The control header on top of a freezer is a channel of 1 mm painted steel, open at both ends and to the rear, 92 mm deep and 357 mm high outside, with its two front edges rounded to 28 mm. It stops 1 mm short of the cabinet's side at each end. Each end needs a closure that looks of one piece with it, lies flush with the cabinet's side and hangs the header, about 4 kg with its controls, on the side panel behind; at two per freezer that is 4,000 a year. The panel's front flange lies in the plane of the channel's rear edges and has 5 mm holes 12 mm in from the cabinet's side, 120 mm above and below mid-height, for 4.2 mm tapping screws driven from behind, which must also earth the header; their serrated heads sit on unpainted spots of the panel's flange.

To disappear into the header, the end has exactly its outside shape: 92 x 357 mm with 28 mm front corners. It is 1 mm DC01 steel like the channel, so the two can be welded along the outer corner, ground flush and powder coated together.

A 20 mm flange is folded inward along the rear edge and lies against the panel's flange. It has two 3.2 mm holes in which the tapping screws cut their own thread. Four screws share 40 N of weight, about 10 N each, so plain sheet holds them. The holes are masked during coating, and the screws then earth the header through bare steel.

The flange stops 8 mm short of top and bottom, and there the plate's edge is set back 2 mm to free the ends of the bend. The piece is the same above and below its middle, so turned over it fits the other end, and one part serves both.

The part in CadQuery (millimetres):

```python
"""Header end, lying on its outer face.

x runs forward from the rear edge, y up from mid-height, z inward from the cabinet's side.
"""

import cadquery as cq

SHEET = 1
LAP = 20  # flange for the screws
LAP_HOLE = 12  # from a flange's heel to its screws
PILOT = 3.2
WIDTH, HEIGHT, FLOOR_Z = 711, 2012, 80
ROOM_W = 610
ROOM_H = 1473
WALL = (WIDTH - ROOM_W) / 2
BODY_H = ROOM_H + 2 * WALL


def span(size, middle=0):
    return middle - size / 2, middle + size / 2


TOP_H = HEIGHT - FLOOR_Z - BODY_H
PANEL_H = TOP_H - SHEET
HEADER_SCREWS = span(240)
HEADER_D, HEADER_R = 92, 28

panel = (
    cq.Workplane("XY", origin=(2 * SHEET, 0, 0))
    .box(HEADER_D - 2 * SHEET, PANEL_H, SHEET, centered=(False, True, False))
    .edges("|Z and >X")
    .fillet(HEADER_R)
)

flange = (
    cq.Workplane("XZ")
    .workplane(offset=-(PANEL_H - 16) / 2)
    .moveTo(0, LAP)
    .lineTo(0, 2 * SHEET)
    .tangentArcPoint((2 * SHEET, -2 * SHEET))
    .lineTo(LAP, 0)
    .lineTo(LAP, SHEET)
    .lineTo(2 * SHEET, SHEET)
    .tangentArcPoint((-SHEET, SHEET))
    .lineTo(SHEET, LAP)
    .close()
    .extrude(PANEL_H - 16)
)

screw_holes = (
    cq.Workplane("YZ")
    .pushPoints([(y, LAP_HOLE) for y in HEADER_SCREWS])
    .circle(PILOT / 2)
    .extrude(SHEET)
)

result = panel.union(flange).cut(screw_holes)
```
